In a robot's elbow, a servo motor drives three 48-tooth gears of module 0.8, whose axes lie 26.4 mm from the motor's axis, at a reduction of 48 to 18. Counted from the motor's flange, its 14 mm shaft ends at 30 mm with an M5 thread in its end and carries a 5 mm key; the gears lie at 89 to 97 mm, and the way to them leads through a 26 mm bore from 34 mm on. The part that joins them must pass through that bore together with the motor and carry 7.2 N m at peak, in grease; 3,000 a year.

The gears are nearly 60 mm beyond the end of the motor shaft, so pinion and extension are one piece: a 92 mm long sleeve with teeth at its far end. Eighteen teeth of module 0.8 give the 26.4 mm centre distance. They are 10 mm wide and overlap the mating gears by 1 mm at each end.

The largest diameter is 24 mm, over the shaft, and the teeth measure 16 mm, so everything passes the 26 mm bore. A long M5 screw through a 5.5 mm bore pulls the sleeve onto the shaft. Behind the teeth, a 12 mm neck lies just under their 12.4 mm root and lets the hob run out. At 7.2 N m the neck sees about 22 MPa in shear.

The keyway is broached into a 20 mm undercut, which takes the chips. 16MnCr5 is case-hardened for the teeth, and only the seats are ground.

CAD program (build123d, mm):

```python
"""J3 pinion."""

import math
from collections import namedtuple
from build123d import *

Z = Vector(0, 0, 1)
Turned = namedtuple("Turned", "start outside inside grooves undercuts cones", defaults=((), (), (), ()))
Spur = namedtuple("Spur", "module teeth start end angle", defaults=(20,))
Motor = namedtuple("Motor", "frame flange pilot circle bolt shaft reach key end_bolt stack brake cap")


def polar(radius, angle):
    return radius * math.cos(math.radians(angle)), radius * math.sin(math.radians(angle))


KEYWAY = {3: (1.8, 1.4), 5: (3, 2.3), 6: (3.5, 2.8)}  # DIN 6885 depth in shaft and hub
EDGE = 0.4
BACKLASH = 0.06
GLAND_DEPTH = 1.15
MOTORS = {
    "J1": Motor(100, 12, 80, 115, 8, 19, 40, (6, 20), 6, 112, 40, 32),
    "J2": Motor(130, 14, 110, 145, 8, 19, 40, (6, 20), 6, 108, 42, 34),
    "J3": Motor(90, 10, 80, 100, 6, 14, 30, (5, 16), 5, 100, 36, 30),
    "J4": Motor(60, 7, 50, 70, 4, 9, 20, (3, 12), 3, 72, 32, 22),
    "Wrist": Motor(54, 6, 40, 60, 4, 9, 20, (3, 12), 3, 68, 28, 18),
}
PINION_TEETH = {"J1": Spur(1.5, 20, 62, 76), "J2": Spur(1, 18, 98, 108), "J3": Spur(0.8, 18, 88, 98), "Wrist": Spur(0.7, 18, 29, 37)}
PINIONS = {  # z counts from the motor's flange; the keyway runs out into an undercut, which takes its chips
    "J1": Turned(10, [(35, 46), (25, 62), (33, 76)], [(19, 40), (6.6, 68), (11, 76)], undercuts=[(26, 35, 40)]),
    "J2": Turned(10, [(30, 46), (20, 86), (15, 98), (20, 108)], [(19, 40), (6.6, 108)], undercuts=[(26, 35, 40)]),
    "J3": Turned(6, [(24, 36), (20, 76), (12, 88), (16, 98)], [(14, 30), (5.5, 98)], undercuts=[(20, 25, 30)]),
    "Wrist": Turned(4.5, [(16, 20), (14, 22), (10.5, 29), (14, 37)], [(9, 20), (3.4, 37)], undercuts=[(12.5, 16.5, 19)]),
}


def stepped(start, steps, sign):
    """The (radius, z) line of the outside (sign 1) or the inside (-1) of a turned piece. Edges are chamfered, but for those of necks and deep in narrow holes."""
    line = []
    for k, (d, end) in enumerate(steps):
        low, high = (d > 0 and all(sign * (d - other) > 2 * EDGE and d >= 12 for other, _ in beyond) for beyond in (steps[:k], steps[k + 1:]))
        line += [(d / 2 - sign * EDGE, start), (d / 2, start + EDGE)] if low else [(d / 2, start)]
        line += [(d / 2, end - EDGE), (d / 2 - sign * EDGE, end)] if high else [(d / 2, end)]
        start = end
    return line


def outside_line(piece):
    """The stepped outside with its cones."""
    line = stepped(piece.start, piece.outside, 1)
    for (first_d, start), (last_d, end) in piece.cones:
        before = [(r, z) for r, z in line if z < start or piece.start < z == start and r > first_d / 2]
        line = [*before, (first_d / 2, start), (last_d / 2, end), *((r, z) for r, z in line if z > end)]
    return line


def turned_section(piece):
    inside = stepped(piece.start, piece.inside or [(0, piece.outside[-1][1])], -1)
    with BuildSketch(Plane.XZ) as sketch:
        with BuildLine():
            Polyline(*outside_line(piece), *inside[::-1], close=True)
        make_face()
        for d, start, end in piece.grooves:
            with Locations((d / 2, start)):
                Rectangle(2 * GLAND_DEPTH, end - start, align=Align.MIN, mode=Mode.SUBTRACT)
        for d, start, end in piece.undercuts:
            with Locations((0, start)):
                Rectangle(d / 2, end - start, align=Align.MIN, mode=Mode.SUBTRACT)
    return sketch.sketch


def cut_teeth(gear):
    """Involute gaps, with a tooth on +x."""
    radius, angle = gear.module * gear.teeth / 2, math.radians(gear.angle)
    base, root, top = radius * math.cos(angle), radius - 1.25 * gear.module, radius + 1.05 * gear.module

    def flank(r, side):
        rolled = math.acos(min(base / r, 1))
        half = (math.pi * gear.module / 2 + BACKLASH) / (2 * radius) + math.tan(rolled) - rolled - math.tan(angle) + angle
        return polar(r, side * math.degrees(half))

    foot = max(base, root)
    with BuildSketch(Plane.XY.offset(gear.start)) as gaps:
        with BuildSketch(mode=Mode.PRIVATE) as gap:
            with BuildLine():
                for side in (-1, 1):
                    ThreePointArc(flank(foot, side), flank((foot + top) / 2, side), flank(top, side))
                    if foot > root:
                        Line(flank(root, side), flank(foot, side))
                Line(flank(root, -1), flank(root, 1))
                Polyline(flank(top, -1), (top + gear.module, 0), flank(top, 1))
            make_face()
        with PolarLocations(0, gear.teeth, 180 / gear.teeth):
            add(gap.sketch)
    extrude(gaps.sketch, gear.end - gear.start, dir=Z, mode=Mode.SUBTRACT)


def cut_keyway(width, reach, start, end):
    with Locations((reach / 2, 0, start)):
        Box(reach, width, end - start, align=ABOVE, mode=Mode.SUBTRACT)


ABOVE = (Align.CENTER, Align.CENTER, Align.MIN)


def pinion_keyway(name):
    """Width, reach from the axis, start and end."""
    motor, piece = MOTORS[name], PINIONS[name]
    return motor.key[0], motor.shaft / 2 + KEYWAY[motor.key[0]][1], piece.start, piece.undercuts[0][1]


name = "J3"

with BuildPart() as pinion:
    revolve(turned_section(PINIONS[name]))
    cut_teeth(PINION_TEETH[name])
    cut_keyway(*pinion_keyway(name))

result = pinion.part
```
